This is the outer half of a mecanum wheel's hub, for which 8,000 a year are needed; it holds one end of nine roller pins, and a hand leaning on the robot can put 44 N on a single roller. With z outward from the wheel's middle plane, the rollers are 9 mm across and 21 long, centred at z 0 on a radius of 18.5, 40° apart, and the one at angle 0 leans 45° toward +y as it goes outward; their pins are 1.5 x 24.4, and the floor is 23 mm from the axle. The inner half meets it at z 0 with two pegs, 2.4 x 1.5, at radius 9.4 and ±60°, a coupler with an M2 thread ends there for the 6 mm axle screw, and a cap, 24.2 across, covers the front and reaches in to z 1.2 with three 4.4 mm bosses at radius 8.3, 120° apart from angle 0, where 2.2 mm screws arrive from inside.

Nine slanting pins have to be held without drilling or pressing. I make each seat a pocket that opens toward the inner half: it slips over the pin's end, and once both halves are shut the pin can leave in no direction. All pockets then release along the axle, so this ABS moulding needs no slide.

A drum of 13.4 mm radius passes 0.6 mm under the rollers. Beyond it a flange carries nine lugs, whose faces stand square to the rollers, 0.25 mm from their ends. The seats are 1.6 mm wide for the 1.5 mm pin. The wall outside a seat is thin, under 1 mm, but the floor presses the pin the other way, toward the axle. The lugs' tips clear the floor by about 1 mm.

A 1.6 mm web takes the axle screw's head, the peg holes and the three screws. In front of it a stepped bore receives the cap. Its rim has no notches for a blade to lift the cap out: notches 2.6 mm deep would end at z 7.9, and the cap's underside lies 1.9 mm deeper, at z 6. Cut that deep they would break through the drum. Instead, once the screws are out, a spare roller pin pushed through their holes from inside drives the cap out.

The model, in CadQuery:

```python
"""Outer hub right hand."""

import math
import cadquery as cq

DRAFT, CORE_DRAFT = 1, 0.75  # degrees: on faces that show, and on bosses and ribs
SHUT_OFF = 3  # degrees: seams and notches along which the mould's halves shut on each other
PLAY = 0.2  # between mouldings that go into each other
LEAD_IN = 0.3
SMALL_CLEAR = 2.4
SMALL_BOSS_D = 4.4
WHEEL_R = 23
AXLE_SCREW_D = 2
ROLLERS, ROLLER_ANGLE = 9, 45
ROLLER_PITCH_R = 18.5
ROLLER_L = 21
ROLLER_PLAY = 0.25
PIN_D, PIN_SLIP, PIN_GRIP, PIN_CHAMFER, PIN_END_PLAY = 1.5, 0.1, 1.6, 0.2, 0.3
SEAT_CORNER, SEAT_FLARE, SEAT_FLARE_H = 0.6, 0.25, 0.7  # a pin's seat, and the lead-in at its mouth
LUG_FACE, LUG_T = ROLLER_L / 2 + ROLLER_PLAY, 2.7
PIN_L = 2 * (LUG_FACE + PIN_GRIP) - PIN_END_PLAY
HUB_Z, FLANGE_Z, HUB_R, FLANGE_R, BORE_R = 10.5, 6.6, 13.4, 18, 12.3
DISH_R, DISH_DEPTH = 14.4, 0.9  # the cone round the cap
LUG_OUTLINE = [(14, 3.4), (21.3, 5.9), (19, 11.4), (10, 11.4)]  # radial, tangential; the tips clear the floor by 1
LUG_TIP_R = 2.6
SCALLOP_START, SCALLOP_SLOPE = 11, 28
RELIEF = [(13.9, FLANGE_Z), (16.4, 9.9)]  # radial, axial: room for the roller's end
OUTER_WEB = 1.6
HUB_SCREWS = 3
HUB_SCREW_R = 8.3
CAP_SPIGOT = 0.4
CAP_LIFT = 0.15
HUB_PEG_D = 2.4
HUB_PEG_R = 9.4
HUB_PEG_ANGLE = 60
HUB_PEG_PLAY = 0.1
CAP_Z = 7.6
CAP_T = 1.6
CAP_SEAT_R = 11.5


def tan(degrees):
    return math.tan(math.radians(degrees))


def turned(*profile):
    """A solid of revolution about z through points (radius, z)."""
    return cq.Workplane("XZ").polyline(profile).close().revolve(360, (0, 0, 0), (0, 1, 0))


def post(d, root_z, tip_z, draft):
    """A round boss or cored hole on the z axis: d at its tip, wider toward its root."""
    half = [(0, root_z), (d / 2 + abs(tip_z - root_z) * tan(draft), root_z), (d / 2, tip_z), (0, tip_z)]
    return turned(*(half if tip_z > root_z else half[::-1]))


def pilot(d, depth):
    """Cored hole for a locating peg, with its lead-in."""
    mouth = d / 2 + d * tan(CORE_DRAFT)
    return turned((0, 0), (mouth + LEAD_IN, 0), (mouth, LEAD_IN), (mouth - depth * tan(CORE_DRAFT), depth), (0, depth))


def rounded(points, z, radius, beyond=0):
    """A flat face at height z through points (x, y), with its corners beyond an x rounded."""
    outline = cq.Wire.makePolygon([cq.Vector(x, y, z) for x, y in points], close=True)
    face = cq.Face.makeFromWires(outline)
    return face.fillet2D(radius, [v for v in face.Vertices() if v.Center().x > beyond])


def around(body, count):
    """Copies of a body, evenly spaced about the z axis."""
    return [body.rotate((0, 0, 0), (0, 0, 1), i * 360 / count) for i in range(count)]


def square_to_roller(distance, z):
    """The point (y, z) at height z on the plane across the first roller's axis, at a distance from its middle."""
    slant = math.radians(ROLLER_ANGLE)
    return (distance - z * math.cos(slant)) / math.sin(slant), z


def flange_outside():
    """A hub's flange: a ring with a lug for each roller, and a scallop behind each lug."""
    outline = rounded(LUG_OUTLINE, FLANGE_Z, LUG_TIP_R, beyond=ROLLER_PITCH_R)
    lug = cq.Workplane(obj=cq.Solid.extrudeLinear(outline, cq.Vector(0, 0, HUB_Z - FLANGE_Z), SHUT_OFF))

    top, back, end = FLANGE_Z + 6, 14, SCALLOP_START + 14
    slope = (
        cq.Workplane("XZ")
        .polyline([
            (SCALLOP_START + (HUB_Z - FLANGE_Z) / tan(SCALLOP_SLOPE), FLANGE_Z),
            (end, FLANGE_Z),
            (end, top),
            (SCALLOP_START, top),
            (SCALLOP_START, HUB_Z),
        ])
        .close()
        .extrude(-back)
    )
    scallop = (
        cq.Workplane("YZ")
        .polyline([
            square_to_roller(LUG_FACE + LUG_T, FLANGE_Z),
            (back, FLANGE_Z),
            (back, top),
            square_to_roller(LUG_FACE + LUG_T, top),
        ])
        .close()
        .extrude(end)
        .intersect(slope)
    )

    flange = post(2 * FLANGE_R, FLANGE_Z, HUB_Z, SHUT_OFF)
    for copy in around(lug, ROLLERS):
        flange = flange.union(copy)
    for copy in around(scallop, ROLLERS):
        flange = flange.cut(copy)
    return flange


def hub_body():
    """Drum and flange of a hub half, with the lugs' faces square to the rollers and a pin's seat in each."""
    top = HUB_Z + 1
    lug_face = (
        cq.Workplane("YZ")
        .polyline([
            (0, FLANGE_Z),
            square_to_roller(LUG_FACE, FLANGE_Z),
            square_to_roller(LUG_FACE, top),
            (0, top),
        ])
        .close()
        .extrude(WHEEL_R + 2)
    )
    relief = (
        cq.Workplane("XZ")
        .polyline([RELIEF[0], (WHEEL_R + 2, FLANGE_Z), (WHEEL_R + 2, top), (RELIEF[1][0], top), RELIEF[1]])
        .close()
        .extrude(-LUG_FACE)
        .intersect(lug_face)
    )

    hub = flange_outside()
    for copy in around(relief, ROLLERS) + around(pin_seat(), ROLLERS):
        hub = hub.cut(copy)
    return hub.union(post(2 * HUB_R, FLANGE_Z, 0, DRAFT))


def pin_seat():
    """Opens toward the other half, so that it is moulded along the axle.

    A pin's end lies between the seat's roof and its upright end wall; with both halves shut, the pin can leave in no direction.
    """
    slant, width = math.radians(ROLLER_ANGLE), PIN_D + PIN_SLIP
    end = (PIN_L / 2 - PIN_CHAMFER) * math.sin(slant) + width / 2 * math.cos(slant) + PIN_SLIP / 2
    sections = []
    for z, flare in ((FLANGE_Z, SEAT_FLARE), (FLANGE_Z + SEAT_FLARE_H, 0), (HUB_Z, 0)):
        left, right = ROLLER_PITCH_R - width / 2 - flare, ROLLER_PITCH_R + width / 2 + flare
        back = end + flare
        front = back - LUG_FACE / 2
        corners = [(left, front), (right, front), (right, back), (left, back)]
        sections.append(rounded(corners, z, SEAT_CORNER + flare).outerWire())

    reach, roof = LUG_FACE + PIN_GRIP, width / 2
    under_roof = (
        cq.Workplane("YZ")
        .polyline([
            (-roof / math.cos(slant), 0),
            (reach / math.sin(slant), 0),
            (reach * math.sin(slant) - roof * math.cos(slant), reach * math.cos(slant) + roof * math.sin(slant)),
        ])
        .close()
        .extrude(WHEEL_R)
    )
    return cq.Workplane(obj=cq.Solid.makeLoft(sections, True)).intersect(under_roof)


def outer_hub():
    seat_z = CAP_Z - CAP_T - CAP_LIFT
    bore = turned(
        (0, OUTER_WEB),
        (CAP_SEAT_R - 0.1, OUTER_WEB),
        (CAP_SEAT_R, seat_z),
        (BORE_R - 0.1, seat_z),
        (BORE_R, HUB_Z - DISH_DEPTH),
        (DISH_R, HUB_Z),
        (0, HUB_Z),
    )
    axle_hole = cq.Workplane("XY").circle(AXLE_SCREW_D / 2 + 0.1).extrude(OUTER_WEB)
    screw_hole = (
        cq.Workplane("XY")
        .circle(SMALL_CLEAR / 2)
        .extrude(OUTER_WEB)
        .union(post(SMALL_BOSS_D + PLAY, OUTER_WEB, OUTER_WEB - CAP_SPIGOT, 20))
        .translate((HUB_SCREW_R, 0, 0))
    )
    peg_hole = pilot(HUB_PEG_D + HUB_PEG_PLAY / 2, OUTER_WEB).translate((HUB_PEG_R, 0, 0))

    hub = hub_body().cut(bore).cut(axle_hole)
    for copy in around(screw_hole, HUB_SCREWS):
        hub = hub.cut(copy)
    for way in (1, -1):
        hub = hub.cut(peg_hole.rotate((0, 0, 0), (0, 0, 1), way * HUB_PEG_ANGLE))
    return hub


result = outer_hub()
```
